A robot's wrist is turned about the arm's line by this gear. It also carries the bearings of a tube inside it. Yearly need: 300.

Datum: the end face of the wrist's main bearing. Distances run toward the arm.

- Pinion: 17 teeth, module 1.5, 20 degrees, axis 63.75 mm off centre, teeth from 17.5 to 28.5 mm.
- Wrist housing: its end lies 0.1 mm behind the datum, with a 109 mm centring bore and eight M4 threads on 120 mm.
- Main bearing: inner ring of 130 mm bore, to be clamped by this part.
- Two tube bearings, 86 mm outside and 8 wide, at 0 to 8 and 20 to 28 mm.
- Room: 141 mm across up to 7 mm, then 107 mm.
- Peak torque 85 N m, 63 rpm, in grease.

The pinion and its distance leave one answer: 68 teeth, a 4:1 ratio and 105 mm over the tips, which just passes the 107 mm room. At the peak the teeth carry 85 / 0.051 = 1.7 kN on 10 mm of width. That calls for 42CrMo4 with hardened teeth.

Both tube bearings sit inside the gear, in 8 mm seats at its two ends with a 12 mm shoulder between them. The rear seat lies under the teeth and leaves 6 mm below their roots.

A flange 135 mm across and 4 thick bolts to the housing. It overlaps the main bearing's inner ring by 2.5 mm, and the 0.1 mm gap makes sure that it clamps this ring. A pilot 3.5 mm long centres it. Eight M4 screws hold by friction on the ring, at 66 mm radius: 8 × 3.5 kN × 0.15 × 0.066 m = 280 N m. They need button heads, 2.2 mm high: only 3 mm is free between the flange and the 107 mm room, and the 4 mm head of a cap screw would strike.

The gear is turned from quenched and tempered bar. Its fits are ground last, after hardening, so that teeth and bearings run true.

The part in CadQuery (millimetres):

```python
"""Roll gear. The brief's datum is at z = -61, and the arm is toward -z."""

import math
import cadquery as cq

EDGE = 0.5  # lead-in chamfer
FIT = 0.02  # a bearing ring is so tight on its seat
SLIP = 0.06  # a spigot is so much under its bore
CLEAR = {3: 3.4, 4: 4.5, 5: 5.5, 6: 6.6, 8: 9, 10: 11, 12: 13.5, 16: 17.5, 20: 22}
MODULE = 1.5
KNEE_BORE = 109
KNEE_CORE = 100
RACE = 8
ROLL_BEARING = 130
TUBE_BEARING = 70
TUBE_SEAT = TUBE_BEARING + 2 * RACE - FIT
ROLL_SEAT = -61
ROLL_WEB = 4
ROLL_PILOT = 3.5
ROLL_HUB_PCD = 120
ROLL_MESH = {"ring": 68, "pinion": 17, "face": -79, "lead": 0.5}
RING_W = 10
RING_BACKLASH = 0.06  # comes off the tooth thickness of each gear of the pair


def polar(r, angle):
    return r * math.cos(math.radians(angle)), r * math.sin(math.radians(angle))


def half_section(*points, edge=EDGE):
    """The section of a turned piece through (diameter, z), with its square outside corners broken."""
    flat = [cq.Vector(d / 2, z) for d, z in points]
    if sum(a.cross(b).z for a, b in zip(flat, flat[1:] + flat[:1])) < 0:
        flat.reverse()
    outline = []
    for before, corner, after in zip(flat[-1:] + flat, flat, flat[1:] + flat[:1]):
        come, go = corner - before, after - corner
        square = corner.x > 0 and come.normalized().cross(go.normalized()).z > 0.99 and min(come.Length, go.Length) > 2.2 * edge > 0
        outline += [corner - come.normalized() * edge, corner + go.normalized() * edge] if square else [corner]
    return cq.Workplane("XZ").polyline([(p.x, p.y) for p in outline]).close()


def half_tooth(r, teeth, module, backlash):
    """Half the angle, in degrees, of a 20 degree involute tooth at radius r."""
    pressure = math.radians(20)
    roll = math.acos(min(1, module * teeth / 2 * math.cos(pressure) / r))
    return math.degrees((math.pi / 2 - backlash / module) / teeth + math.tan(pressure) - pressure - math.tan(roll) + roll)


def tip_d(teeth):
    return MODULE * (teeth + 2)


def tooth_gaps(teeth, z, width, backlash=RING_BACKLASH):
    """The gaps of a spur gear that has a tooth on +x, from z down."""
    r = MODULE * teeth / 2
    root, out = r - 1.25 * MODULE, r + 1.1 * MODULE
    middle = (root + out) / 2
    a_root, a_middle, a_out = [180 / teeth - half_tooth(s, teeth, MODULE, backlash) for s in (root, middle, out)]
    gap = (
        cq.Workplane("XY", origin=(0, 0, z))
        .moveTo(*polar(root, a_root))
        .threePointArc(polar(middle, a_middle), polar(out, a_out))
        .threePointArc((out, 0), polar(out, -a_out))
        .threePointArc(polar(middle, -a_middle), polar(root, -a_root))
        .threePointArc((root, 0), polar(root, a_root))
        .close()
        .extrude(-width)
        .val()
    )
    return cq.Workplane("XY").polarArray(0, 180 / teeth, 360, teeth).eachpoint(lambda place: gap.moved(place))


outer, tip, face, top = TUBE_SEAT, tip_d(ROLL_MESH["ring"]), ROLL_MESH["face"], ROLL_SEAT + ROLL_PILOT
gear = half_section(
    (outer, ROLL_SEAT), (KNEE_CORE, ROLL_SEAT), (KNEE_CORE, top), (KNEE_BORE - SLIP, top), (KNEE_BORE - SLIP, ROLL_SEAT),
    (ROLL_BEARING + 5, ROLL_SEAT), (ROLL_BEARING + 5, ROLL_SEAT - ROLL_WEB), (96, ROLL_SEAT - ROLL_WEB),
    (96, face), (tip, face), (tip, face - RING_W), (outer, face - RING_W), (outer, face - 2), (outer - 5, face - 2),
    (outer - 5, ROLL_SEAT - RACE), (outer, ROLL_SEAT - RACE),
).revolve(360, (0, 0, 0), (0, 1, 0))
gear = gear.cut(tooth_gaps(ROLL_MESH["ring"], face, RING_W))
holes = (
    cq.Workplane("XY", origin=(0, 0, top))
    .polarArray(ROLL_HUB_PCD / 2, 22.5, 360, 8)
    .circle(CLEAR[4] / 2)
    .extrude(-(ROLL_PILOT + ROLL_WEB))
)

result = gear.cut(holes)
```
